Electronics for an underwater vehicle live in round pressure housings and must come out with the end cap, still wired. Design the carrier; thirty a year, three a vehicle.

Datum: the tube's axis and the cap's inner face. The tube's bore is 178.8 mm; the far cap is 214 mm away. The cap has two M5 threads, 22 mm either side of the middle and 26 mm above the axis.

Above the carrier lies a cooling plate with two units screwed through it from below by M4: patterns 90 x 94 mm centred at 151 mm, and 90 x 40 mm at 58 mm, the first figure across. Below hang three circuit boards on clinched M3 standoffs, which need 4.2 mm holes: patterns 120 x 54 mm at 40, 108 and 176 mm. Wires cross from side to side in 12 mm grommets at 76 mm either side, 74 mm along.

The load is about 3.5 kg. The air is dry, and the cooling plate takes the heat.

A flat tray across the tube's middle gives the widest surface, with units above and boards below. It is 177.5 mm wide and clears the bore by 0.6 mm a side. The long edges guide it into the tube and stop it sideways, but they don't carry it: level, it would have to sink 9 mm before they touched. The 3.5 kg hang on the flange and its two screws, open or closed. With their centre some 130 mm from the cap that is 4.5 N m: it pulls each screw with about 110 N and puts 36 MPa in the 80 mm wide fold, and 5052-H32 yields at about 190.

I fold one flange up at the cap's end, 80 mm wide and about 40 high, with 5.5 mm holes for the two M5 screws. Tray and flange are then one piece of 3 mm sheet, with no brackets to line up. 5052-H32 takes the 4 mm inside radius without cracking, which 6061-T6 may not.

The tray ends 2 mm short of the far cap. All twenty-four holes are cut flat by laser before the fold, so the patterns keep their places to each other. 3 mm is thick enough to hold clinched standoffs firmly. The two nearest the cap stand 5 mm from the tray's edge, where an M3 one wants about 6: that edge must be backed up in the press, or it bulges. Corners at the free end are rounded by 4 mm, so they don't score the bore on the way in.

CAD program (OpenSCAD, mm):

```openscad
// Rack.
// It hangs on the end cap and is drawn out with it; its long edges guide it in the tube.
// z runs along the tube's axis from the far cap's outer face, so that the inner face of the cap it hangs on is at RACK_TOP, z = 254. y is up.

$fn = 96;
eps = 0.01;

HOUSING_L = 270;
LID_FLANGE = 12;
LID_SPIGOT = 28;
LID_T = LID_FLANGE + LID_SPIGOT;
RACK_T = 3.04;
RACK_W = 177.5;
RACK_FLANGE = [80, 38];
RACK_SCREW = [22, 26];
RACK_BEND = 4;
RACK_WIRE = [76, 180];
GROMMET = [9, 12, 13.5];  // bore, groove, flange
RACK_TOP = 2 * LID_FLANGE + HOUSING_L - LID_T;
BOARD_HOLE = [60, 27];
BOARD_Z = [78, 146, 214];
LONG_UNIT = [103, 114, 44];  // z, length, height
SHORT_UNIT = [196, 60, 36];
UNIT_W = 110;
UNIT_SCREW = 10;
CLEAR_4 = 4.5;
CLEAR_5 = 5.5;
SIDES = [1, -1];

t = RACK_T / 2;
outer = RACK_BEND + RACK_T;

function arc(centre, r, from, to, steps = 24) =
    [for (i = [0 : steps])
        let (a = from + (to - from) * i / steps)
        centre + r * [cos(a), sin(a)]];

module window(a0, a1, b0, b1, r) {
    offset(r = r) offset(delta = -r)
        translate([a0, b0]) square([a1 - a0, b1 - b0]);
}

module corners_of(a, b) {
    for (i = SIDES, j = SIDES)
        translate([i * a, j * b]) children();
}

// A hole through the sheet, whose middle is at z = 0.
module drill(d) {
    cylinder(d = d, h = RACK_T + 2 * eps, center = true);
}

module plate() {
    difference() {
        linear_extrude(RACK_T, center = true)
            window(-RACK_W / 2, RACK_W / 2, LID_T + 2, RACK_TOP - outer - 1, 4);

        for (side = SIDES)
            translate([side * RACK_WIRE[0], RACK_WIRE[1]]) drill(GROMMET[1]);

        for (z = BOARD_Z)
            translate([0, z]) corners_of(BOARD_HOLE[0], BOARD_HOLE[1]) drill(4.2);

        for (unit = [LONG_UNIT, SHORT_UNIT])
            translate([0, unit[0]])
                corners_of(UNIT_W / 2 - UNIT_SCREW, unit[1] / 2 - UNIT_SCREW) drill(CLEAR_4);
    }
}

module flange() {
    wide = RACK_FLANGE[0];
    high = RACK_FLANGE[1];
    bend = [outer - t, RACK_TOP - outer];

    difference() {
        rotate([90, 0, 90])
            linear_extrude(wide, center = true)
                polygon(concat(
                    [[-t, RACK_TOP - outer - 2]],
                    arc(bend, outer, 180, 90),
                    [[high, RACK_TOP], [high, RACK_TOP - RACK_T]],
                    arc(bend, RACK_BEND, 90, 180),
                    [[t, RACK_TOP - outer - 2]]
                ));

        for (side = SIDES)
            translate([side * RACK_SCREW[0], RACK_SCREW[1], RACK_TOP - t]) drill(CLEAR_5);
    }
}

union() {
    rotate([90, 0, 0]) plate();
    flange();
}
```
